This end shield bolts a servo motor to a gear unit and carries the front bearing; 2,000 are needed a year. Measured from the mounting face, it enters a 72 H7 bore, 10 deep, on the gear side and takes four M8 screws on an 83 mm square. Behind, it centres a frame with an 88 H7 bore whose end face lies at 10.5, held by M5 tie screws at (±27, ±42.5) and a 3 mm dowel at (20.5, 43.5). A 6204 bearing (47 × 14) sits from 1 to 15, clamped from behind by a ring with three M4 threads on a 56 mm circle, at 30°, 150° and 270°; a 40 × 7 lip seal lies ahead of it. The bearing brings 1,350 N radially and 265 N axially at peak. Gear oil wets the front, wash-down water the rim.

Two fits must agree, since the gear bore sets the pinion's mesh and the frame centres the rotor. I cast the blank in A356 in a gravity die and turn pilot, spigot and seats, with the pilot true to the spigot and the bearing seat within 0.04.

- The plate is 105 mm square and 10.5 thick. The M5 ties find their thread in it, behind a 2 mm counterbore.
- The pilot is 72 h7 and 9 high, so it stays clear of the bore's floor. An O-ring groove round it, 1.55 deep, seals the face.
- The spigot is 88 h7, which leaves at most 0.07 of play in the frame's bore (the model draws 0.01), with its own O-ring groove.
- The bearing hub ends at 14.8, so the outer ring stands 0.2 proud and is truly clamped.
- The M4 heads lie in a recess of the pilot, each sunk 2 more, with room for a bonded seal against the oil.
- Behind, the casting is hollowed out down to 5.5 from the mounting face, and six ribs, 4 thick at their tops, tie the hub to the spigot.

The model, in CadQuery:

```python
"""Flange."""

import math
import cadquery as cq

STOCK = 1  # on machined faces
DRAFT, CORE_DRAFT = 1, 2
CAST_R = 1.5
LEAD = 0.5  # lead-in chamfers
FLANGE_W, FLANGE_T, FLANGE_CORNER_D, FLANGE_EDGE_R = 105, 10.5, 136, 3
RIM_BREAK, EDGE_BREAK, GROOVE_BREAK = 0.5, 0.4, 0.25  # chamfers on the plate's rim, on the pilot's recess and the counterbores, and on the O-ring's groove
PILOT_D, PILOT_H = 72, 9
RECESS_D, RECESS_DEPTH, SEAL_BOSS_D = 66, 2.5, 47
RECESS_MOUTH = (SEAL_BOSS_D / 2 - EDGE_BREAK, RECESS_D / 2 + EDGE_BREAK)  # radii at which its chamfers meet the pilot's face
MOUNT_PITCH, MOUNT_D = 83, 10  # for M8 screws
PILOT_GROOVE_D, PILOT_GROOVE_W = 80.8, 3  # its outer wall grips the O-ring
GROOVE_MOUTH = ((PILOT_GROOVE_D - PILOT_GROOVE_W) / 2 - GROOVE_BREAK, (PILOT_GROOVE_D + PILOT_GROOVE_W) / 2 + GROOVE_BREAK)
CORD_GROOVE_DEPTH = 1.55
TIE_X = 27
TIE_Y = 42.5
TIE_SINK_D = 8
TIE_SINK_DEPTH = 2
TIE_HOLES = [(sx * TIE_X, sy * TIE_Y) for sx, sy in ((1, 1), (-1, 1), (-1, -1), (1, -1))]
MOUNT_HOLES = [(sx * MOUNT_PITCH / 2, sy * MOUNT_PITCH / 2) for sx, sy in ((1, 1), (-1, 1), (-1, -1), (1, -1))]
SEAL_D = 40
SEAL_W = 7
SEAL_STOP_D, SEAL_STOP_W = 36, 1.5
FLANGE_WEB, HUB_D, KEEPER_BOSS_D, RIB_W, RIB_TOP, RIBS = 5.5, 56, 10, 4, 13, 6
SPIGOT_L, SPIGOT_PLAY, SPIGOT_WALL = 6, 0.01, 3  # h7 in the frame's H7 bore
SPIGOT_GROOVE_W = 2
SPIGOT_GROOVE_DEPTH = 1.15
SPIGOT_GROOVE_OFF = 1.5
DOWEL_DEPTH = 4.5
FRAME_DOWEL = (20.5, 43.5)
DOWEL_SLIP_D = 3.2
FRONT_BEARING, FRONT_BEARING_AT = (20, 47, 14), 1  # 6204: bore, outside, width; and where it starts behind the mounting face
SEAT_PLAY = 0.01
KEEPER_D = 68
KEEPER_BORE = 41
KEEPER_PINCH = 0.2
KEEPER_SINK = 2
KEEPER_CIRCLE, KEEPER_ANGLES = 56, (30, 150, 270)
KEEPER_AT = FRONT_BEARING_AT + FRONT_BEARING[2]
FRAME_FRONT_BORE = 88
SPOT_D = 8
M4_CLEAR_D = 4.5


def polar(radius, angle):
    return radius * math.cos(math.radians(angle)), radius * math.sin(math.radians(angle))


def turned(corners):
    """A round piece, from corners (radius, z), or (radius, z, fillet) where they are rounded."""
    points = [c[:2] for c in corners]
    section = cq.Sketch().polygon(points + points[:1])
    for u, v, radius in (c for c in corners if len(c) == 3):
        section = section.reset().vertices(cq.selectors.NearestToPointSelector((u, v, 0))).fillet(radius)
    return cq.Workplane("XZ").placeSketch(section.reset()).revolve(360, (0, 0, 0), (0, 1, 0))


def drill_point(d):
    return d / 2 / math.tan(math.radians(70))


def blind_hole(d, depth, drill_d, drill_depth):
    """What a tapped or reamed blind hole takes away below z = 0, with its drill's point."""
    point = drill_point(drill_d)
    return turned([(0, 0), (d / 2, 0), (d / 2, -depth), (drill_d / 2, -depth), (drill_d / 2, -drill_depth), (0, -drill_depth - point)])


def slip_hole():
    return blind_hole(DOWEL_SLIP_D, DOWEL_DEPTH, DOWEL_SLIP_D - 0.1, DOWEL_DEPTH + 0.05)


def inside_corners(part, above):
    """The sharp hollow edges of a cast or moulded piece above that height."""
    found = []
    body = part.val()
    for edge in body.Edges():
        middle, faces = edge.positionAt(0.5), edge.ancestors(body, "Face").Faces()
        if middle.z > above and len(faces) == 2:
            a, b = (face.normalAt(middle) for face in faces)
            if a.dot(b) < 0.9 and body.isInside(middle + (a - b).normalized() * 0.05):
                found.append(edge)
    return found


KEEPER_SCREWS = [polar(KEEPER_CIRCLE / 2, a) for a in KEEPER_ANGLES]


def flange_casting():
    front, back, spigot_end = -PILOT_H - STOCK, FLANGE_T + STOCK, FLANGE_T + SPIGOT_L + STOCK
    floor, hub_end, spigot_r = RECESS_DEPTH - PILOT_H, KEEPER_AT + STOCK, FRAME_FRONT_BORE / 2
    plate = (
        cq.Sketch()
        .rect(FLANGE_W, FLANGE_W)
        .circle(FLANGE_CORNER_D / 2, mode="i")
        .reset()
        .vertices()
        .fillet(FLANGE_EDGE_R)
        .reset()
    )
    casting = (
        cq.Workplane("XY", origin=(0, 0, -STOCK))
        .placeSketch(plate)
        .extrude(back + STOCK, taper=DRAFT)
        .cut(cq.Workplane("XY").cylinder(2 * FLANGE_T, spigot_r - 1).translate((0, 0, FLANGE_T / 2)))
    )
    # pilot with its recess, bearing hub, web and spigot
    casting = casting.union(turned([
        (SEAL_STOP_D / 2 - STOCK + 0.5, front), (SEAL_BOSS_D / 2 - 0.2, front), (SEAL_BOSS_D / 2 + 0.3, floor, 0.5), (RECESS_D / 2 - 0.3, floor, 0.5), (RECESS_D / 2 + 0.2, front),
        (PILOT_D / 2 + STOCK, front), (PILOT_D / 2 + STOCK + 0.4, -STOCK, CAST_R), (spigot_r + STOCK + 0.3, -STOCK), (spigot_r + STOCK + 0.3, back), (spigot_r + STOCK, spigot_end),
        (spigot_r - SPIGOT_WALL, spigot_end), (spigot_r - SPIGOT_WALL - 0.6, FLANGE_WEB, 2), (HUB_D / 2 + 0.6, FLANGE_WEB, 2), (HUB_D / 2, hub_end),
        (FRONT_BEARING[1] / 2 - STOCK, hub_end), (FRONT_BEARING[1] / 2 - STOCK - 0.5, FRONT_BEARING_AT + STOCK, CAST_R), (SEAL_STOP_D / 2 - STOCK, FRONT_BEARING_AT + STOCK)]))
    ribs = (
        cq.Workplane("XY", origin=(0, 0, FLANGE_WEB - 1))
        .polarArray((HUB_D + FRAME_FRONT_BORE - SPIGOT_WALL) / 4 - 0.5, 0, 360, RIBS)
        .rect((FRAME_FRONT_BORE - HUB_D) / 2 + 1, RIB_W + 0.6)
        .extrude(RIB_TOP - FLANGE_WEB + 1, taper=CORE_DRAFT)
    )
    bosses = (
        cq.Workplane("XY", origin=(0, 0, FLANGE_WEB - 1))
        .pushPoints(KEEPER_SCREWS)
        .circle(KEEPER_BOSS_D / 2)
        .extrude(hub_end - FLANGE_WEB + 1, taper=CORE_DRAFT)
    )
    casting = casting.union(ribs).union(bosses)
    return casting.newObject(inside_corners(casting, FLANGE_WEB - 1)).fillet(CAST_R)


def plate_rims(flange):
    """The outlines of the flange's mounting face and of its back."""
    faces = sorted(flange.faces("|Z").vals(), key=lambda face: face.Area())[-2:]
    return [edge for face in faces for edge in face.outerWire().Edges()]


def from_front(z):
    """A workplane at that height for drilling towards +Z; its y runs along -Y."""
    return cq.Workplane(cq.Plane(origin=(0, 0, z), xDir=(1, 0, 0), normal=(0, 0, -1)))


far, spigot_r, spigot_end = FLANGE_CORNER_D, (FRAME_FRONT_BORE - SPIGOT_PLAY) / 2, FLANGE_T + SPIGOT_L
groove, groove_r = FLANGE_T + SPIGOT_GROOVE_OFF, FRAME_FRONT_BORE / 2 - SPIGOT_GROOVE_DEPTH
seat_r, stop, hub = (FRONT_BEARING[1] + SEAT_PLAY) / 2, SEAL_W - PILOT_H, KEEPER_AT - KEEPER_PINCH

# turned faces, pilot, spigot and bores
flange = flange_casting().intersect(turned([
    (SEAL_D / 2 + LEAD, -PILOT_H), (PILOT_D / 2 - LEAD, -PILOT_H), (PILOT_D / 2, LEAD - PILOT_H), (PILOT_D / 2, 0), (far, 0), (far, FLANGE_T), (spigot_r, FLANGE_T),
    (spigot_r, groove), (groove_r, groove), (groove_r, groove + SPIGOT_GROOVE_W), (spigot_r, groove + SPIGOT_GROOVE_W), (spigot_r, spigot_end - LEAD), (spigot_r - LEAD, spigot_end),
    (KEEPER_D / 2 + 2, spigot_end), (KEEPER_D / 2 + 2, hub), (seat_r + LEAD, hub), (seat_r, hub - LEAD), (seat_r, FRONT_BEARING_AT), (KEEPER_BORE / 2, FRONT_BEARING_AT),
    (KEEPER_BORE / 2, stop + SEAL_STOP_W), (SEAL_STOP_D / 2, stop + SEAL_STOP_W), (SEAL_STOP_D / 2, stop), (SEAL_D / 2, stop), (SEAL_D / 2, LEAD - PILOT_H)]))
flange = flange.newObject(plate_rims(flange)).chamfer(RIM_BREAK)
flange = flange.cut(
    cq.Workplane("XY")
    .circle((PILOT_GROOVE_D + PILOT_GROOVE_W) / 2)
    .circle((PILOT_GROOVE_D - PILOT_GROOVE_W) / 2)
    .extrude(CORD_GROOVE_DEPTH)
)
# broken edges of the recess and the groove
for (inner, outer), z in ((RECESS_MOUTH, -PILOT_H), (GROOVE_MOUTH, 0)):
    flange = flange.cut(turned([(inner, z), (outer, z), (outer - STOCK, z + STOCK), (inner + STOCK, z + STOCK)]))

flange = (
    flange.copyWorkplane(from_front(0))
    .pushPoints(MOUNT_HOLES)
    .cskHole(MOUNT_D, MOUNT_D + 2 * LEAD, 90)
    .copyWorkplane(cq.Workplane("XY", origin=(0, 0, FLANGE_T)))
    .pushPoints(MOUNT_HOLES)
    .cskHole(MOUNT_D, MOUNT_D + 2 * LEAD, 90)
    .copyWorkplane(from_front(0))
    .pushPoints(TIE_HOLES)
    .cboreHole(5, TIE_SINK_D, TIE_SINK_DEPTH)
    .copyWorkplane(from_front(0))
    .pushPoints(TIE_HOLES)
    .cskHole(TIE_SINK_D, TIE_SINK_D + 2 * EDGE_BREAK, 90, depth=TIE_SINK_DEPTH)
    .copyWorkplane(from_front(-PILOT_H))
    .pushPoints([(x, -y) for x, y in KEEPER_SCREWS])
    .cboreHole(M4_CLEAR_D, SPOT_D, RECESS_DEPTH + KEEPER_SINK)
    .cut(slip_hole().translate((*FRAME_DOWEL, FLANGE_T)))
)

result = flange
```
